Between a robot's last housing and its tool flange we need an elastic body that strain gauges can read in all six directions.

z = 0 is the housing's seat, and the tool is toward minus. The housing has a Ø80 bore and eight M3 threads at radius 36, at 22.5° and every 45°. It touches only outside Ø65. Further in it has a web at z = 1 with a Ø42 opening, and a circuit board above that at z = 5.8. The screws are 14 mm long and need 6 mm of thread.

The tool flange has a Ø36 recess with its floor at z = -12, four M5 threads at radius 13, at 45° and every 90°, and a 6 mm dowel at (-13, 0) that stands 5.8 mm out of the floor. Its M5 × 16 screws come from the housing side. Round the recess a Ø42 collar rises to z = -10, and the flange beyond it to z = -11.3.

The gauges come as a foil for four arms 5 mm wide and 7.5 mm high, between radii of 21 and 27 mm. Normal load is 123 N. Forcing the braked wrist puts 95 N m on it, which must leave no set. An O-ring between flange and housing keeps the wet out. 4,000 a year.

A hub, a rim and four spokes, all from one disc, leave no joints that could slip and spoil the reading. The disc is turned in 7075-T6, and the windows and slots are milled.

The spokes are 5 × 7.5 mm, as the foil asks. Spokes fixed stiffly at both ends would resist a sideways load by pull and push, with little strain. So each ends on a 1 mm leaf, with a 2.5 mm slot behind it. The leaf gives along the spoke, and every load then bends spokes.

If 95 N m tilts the hub, two opposite leaves 60 mm apart carry 1,580 N each. Over 11 mm to the hub that gives about 370 MPa, under the alloy's 500 or so. The windows' corners are rounded by 2.2 mm.

The rim is 7.5 mm thick and leaves the M3 screws 6.5 mm of thread. The Ø36 hub runs 4.5 mm further, down to the flange, so rim and screw heads stay clear of it. Sensitivity is still to be tested.

The part in FreeCAD (millimetres):

```python
"""Sensor spider. Each spoke ends on a thin leaf that gives along it, so that every load bends the spokes.
They stay elastic when the braked wrist is forced back by its tool.
The housing's seat, z = 0 in the brief, lies at z = -22 here."""

import math
import FreeCAD as App
import Part
from FreeCAD import Vector

SLIP = 0.015
LEAD_IN = 0.5
SPIDER_Z = (-29.5, -22)
SPIDER_R = 40
SPIDER_RIM_R = 31.5
SPIDER_SCREW_R = 36
SPOKE_W = 5
SPOKE_ROOT = 2.2
LEAF_R = 30
LEAF_T = 1
LEAF_SLOT = (21.5, 2.5)
HUB_Z = -34
HUB_R = 18
HUB_SCREW_R = 13
HUB_SINK = 2
HUB_DOWEL_HOLE = 6.05
HUB_DOWEL_DEPTH = 6.2


def polar(r, angle):
    return r * math.cos(math.radians(angle)), r * math.sin(math.radians(angle))


def circle(r, count, start=0):
    return [polar(r, start + 360 * k / count) for k in range(count)]


FLIP = App.Rotation(Vector(1, 0, 0), 180)


def section(points):
    """A closed outline through (r, z); a third number is a chamfer."""
    corners = [Vector(p[0], 0, p[1]) for p in points]
    outline = []
    for k, p in enumerate(points):
        corner = corners[k]
        if len(p) > 2:
            for neighbour in (corners[k - 1], corners[(k + 1) % len(corners)]):
                outline.append(corner + (neighbour - corner).normalize() * p[2])
        else:
            outline.append(corner)
    return Part.Face(Part.makePolygon(outline + outline[:1]))


def reamed(d, depth):
    """A blind reamed hole from z = 0 downward, with the drill's run-out."""
    core = round(d - 0.2, 1) / 2
    profile = section([(0, 0), (0, -depth - 0.6 - core * math.tan(math.radians(20))), (core, -depth - 0.6), (core, -depth), (d / 2, -depth), (d / 2, 0)])
    return profile.revolve(Vector(0, 0, 0), Vector(0, 0, 1), 360)


def spider_windows(corner=SPOKE_ROOT):
    low, high = SPIDER_Z
    height = high - low
    windows = Part.makeCylinder(SPIDER_RIM_R, height, Vector(0, 0, low))
    windows = windows.common(Part.makeBox(2 * LEAF_R, 2 * LEAF_R, height, Vector(-LEAF_R, -LEAF_R, low)))
    windows = windows.cut([
        Part.makeCylinder(HUB_R + 1, height, Vector(0, 0, low)),
        Part.makeBox(2 * SPIDER_R, SPOKE_W, height, Vector(-SPIDER_R, -SPOKE_W / 2, low)),
        Part.makeBox(SPOKE_W, 2 * SPIDER_R, height, Vector(-SPOKE_W / 2, -SPIDER_R, low)),
    ])
    return [w.makeFillet(corner, [e for e in w.Edges if e.BoundBox.ZLength > height / 2]) for w in windows.Solids]


def leaf_slot():
    low, high = SPIDER_Z
    length, width = LEAF_SLOT
    x0, x1 = LEAF_R + LEAF_T, LEAF_R + LEAF_T + width
    x = (x0 + x1) / 2
    y = (length - width) / 2
    outline = Part.Wire([
        Part.LineSegment(Vector(x1, -y, low), Vector(x1, y, low)).toShape(),
        Part.Arc(Vector(x1, y, low), Vector(x, length / 2, low), Vector(x0, y, low)).toShape(),
        Part.LineSegment(Vector(x0, y, low), Vector(x0, -y, low)).toShape(),
        Part.Arc(Vector(x0, -y, low), Vector(x, -length / 2, low), Vector(x1, -y, low)).toShape(),
    ])
    return Part.Face(outline).extrude(Vector(0, 0, high - low))


def spider_section():
    low, high = SPIDER_Z
    return section([(0, HUB_Z), (HUB_R - SLIP, HUB_Z, LEAD_IN), (HUB_R - SLIP, low), (SPIDER_R - SLIP, low, LEAD_IN), (SPIDER_R - SLIP, high, LEAD_IN), (0, high)])


low, high = SPIDER_Z
spider = spider_section().revolve(Vector(0, 0, 0), Vector(0, 0, 1), 360)
spider = spider.cut(spider_windows())

slot = leaf_slot()
spider = spider.cut([slot.rotated(Vector(0, 0, 0), Vector(0, 0, 1), 90 * k) for k in range(4)])

holes = [Part.makeCylinder(1.7, high - low + 2, Vector(x, y, low - 1)) for x, y in circle(SPIDER_SCREW_R, 8, 22.5)]
for x, y in circle(HUB_SCREW_R, 4, 45):
    holes.append(Part.makeCylinder(2.75, high - HUB_Z + 2, Vector(x, y, HUB_Z - 1)))
spider = spider.cut(holes)
spider = spider.cut([Part.makeCylinder(4.5, HUB_SINK + 1, Vector(x, y, high - HUB_SINK)) for x, y in circle(HUB_SCREW_R, 4, 45)])

dowel = App.Placement(Vector(-HUB_SCREW_R, 0, HUB_Z), FLIP)
spider = spider.cut(reamed(HUB_DOWEL_HOLE, HUB_DOWEL_DEPTH).transformed(dowel.toMatrix()))

result = spider
Part.show(result)
```
